Requirements for the lower half of a gearbox that turns a robot's sweeping brush at 160 rpm. Datum: brush axis, with Z up from the top of the chassis floor.

- The chassis floor is 2 mm thick, with a 13.4 mm hole on the axis. The brush hub starts at Z −5.8.
- Output gear: underside at Z 2.5, 8 mm shaft pointing down, which narrows by 0.55° a side to 7.85 mm at Z −5.5. It needs a bearing against side loads from a brush of 70 mm radius; torque 0.03 N m, peak 0.1.
- Two intermediate gears turn on loose 2 mm steel pins at (9.22, 14.76) and (18.44, 29.51). Their undersides are at Z 2.5 and 6.3.
- The teeth of all three gears are 28.4 mm across and lie below Z 13.6.
- A cover at Z 14 guides the output gear's upper journal, about 4.6 mm thick, in a boss that hangs down to Z 10. It also carries the motor at (35.84, 29.51). The motor's two screw heads, 4 mm wide and 17 mm apart, hang inside.
- Chassis bosses, 6.4 mm, at (−11, 19) and (20.5, −2.5), clamp the cover and must stay clear.
- Grease inside, hair and grit outside.
- Quantity: 400,000 a year.

Gear centres and a bearing in one piece call for a stiff plastic, so this is glass-filled nylon, PA6-GF30, injection moulded.

The outline follows the gears: three 34 mm circles and one of 25.4 mm at the motor. Walls of 1.9 mm leave 0.8 to 0.9 mm round the gears and 0.3 mm beside the motor's screw heads. A motor circle of 25 mm would clear the heads by only 0.1 mm, which moulding tolerance can use up.

A 13 mm snout drops through the chassis hole and locates the case. Its bore makes a plain bearing 7.3 mm long, with about 0.14 mm clearance on the 8 mm shaft, since both have the same taper. Alone it would let the shaft tilt by 1.1°. The gear's upper journal meets its bearing in the cover before that, and the two together resist the brush's tilting load without a bought bearing.

Blind 2.04 mm holes hold the gear pins, so these can't fall out below. Small pads under the gears leave 0.2 mm of play. Three screw bosses on the rim take the cover, which clamps the case to the chassis. Everything draws along Z, so the tool needs no slides.

The model, in CadQuery:

```python
"""Side case. Z 0 is its inner floor, 2 above the top of the chassis floor."""

import math

import cadquery as cq

WALL = 2
DRAFT = 0.6
SMALL, SCREW, LARGE = 2.2, 2.9, 3.5  # tapping screws
PILOT = {SMALL: 1.85, SCREW: 2.45, LARGE: 2.8}
PLANES = (0.5, 4.3, 8.1)
CASE_H = 12
PIN_SEAT = 2.04
PIN_END = 1
PIN_FEET = (PIN_END - WALL, 0)  # the floors of the second and the first gear's pin holes
SIDE_TRAIN = [(0, 0), (9.22, 14.76), (18.44, 29.51), (35.84, 29.51)]  # from the brush to the motor
SIDE_CASE_SCREWS = [(-15, -10), (26.3, 9.7), (33, 44.3)]


def disc(centre, d, z0, z1):
    """A straight disc from z0 up to z1."""
    return cq.Workplane("XY", origin=(*centre, z0)).circle(d / 2).extrude(z1 - z0)


def drafted(centre, d, z0, z1, taper=DRAFT):
    """A disc from z0 to z1, narrowing on the way by its draft."""
    height = abs(z1 - z0)
    end_radius = d / 2 - height * math.tan(math.radians(taper))
    cone = cq.Solid.makeCone(d / 2, end_radius, height, cq.Vector(*centre, z0), cq.Vector(0, 0, z1 - z0))
    return cq.Workplane(obj=cone)


def side_case_body(z0, z1, inset=0.0):
    diameters = (34, 34, 34, 25.4)  # the last clears the motor's screw heads
    body = drafted(SIDE_TRAIN[0], diameters[0] - 2 * inset, z0, z1)
    for centre, d in zip(SIDE_TRAIN[1:], diameters[1:]):
        body = body.union(drafted(centre, d - 2 * inset, z0, z1))
    return body


brush, second, first, _ = SIDE_TRAIN

case = side_case_body(-WALL, CASE_H)
for centre in SIDE_CASE_SCREWS:
    case = case.union(drafted(centre, 6.4, -WALL, CASE_H))

case = (
    case.union(drafted(brush, 13, -WALL, -7))
    .cut(side_case_body(CASE_H, 0, inset=1.9))
    .union(disc(brush, 11, 0, PLANES[0] - 0.2))
    .union(disc(second, 4.6, 0, PLANES[0] - 0.2))
    .union(disc(first, 4.6, 0, PLANES[1] - 0.2))
    .cut(drafted(brush, 8.15, 1, -7, 0.55))
)

# The seats of the second and the first gear's pins
for centre, foot in zip((second, first), PIN_FEET):
    case = case.cut(disc(centre, PIN_SEAT, foot, 7))

# Cored screw holes, with draft
for centre in SIDE_CASE_SCREWS:
    case = case.cut(drafted(centre, PILOT[SMALL], CASE_H, 0, 0.55))

result = case
```
